Between a clamping screw and the round iron or bronze surface that it stops from turning sits a loose plunger, used in two places on a rotary table. In both, an M16 screw follows the plunger down a 14 mm bore whose thread ends 39 mm short of the clamped surface, and the plain bore itself ends 11 to 13 mm short of it; one surface is 358 mm in diameter, the other 170 mm. The screw presses with up to 22 kN, the plunger moves less than 1 mm, oil and some coolant reach it, and with two to a table 60 are made a year.

The screw cannot enter the plain bore, so the plunger has to reach back into the threaded part. At 42 mm it stands 3 mm inside the thread, which leaves that much for wear before the screw runs out of travel. The same length serves both places, so there is one part to make and stock.

It is a plain pin of 13.8 mm, loose by 0.2 mm in its bore so that it slides back when the screw is eased. Under 22 kN the body carries 147 MPa, too much for soft brass but within reach of aluminium bronze, which also rubs on iron without seizing.

I leave the ends flat. On the two curved surfaces a flat end first touches along a line and beds in over the first tightenings. It is turned from bar with a 0.5 mm chamfer at each end.

The part in CadQuery (millimetres):

```python
"""Clamp shoe."""

import cadquery as cq

SHOE_D = 14
SHOE_L = 42

result = (
    cq.Workplane("XY")
    .circle((SHOE_D - 0.2) / 2)
    .extrude(SHOE_L)
    .faces("<Z or >Z")
    .edges()
    .chamfer(0.5)
)
```
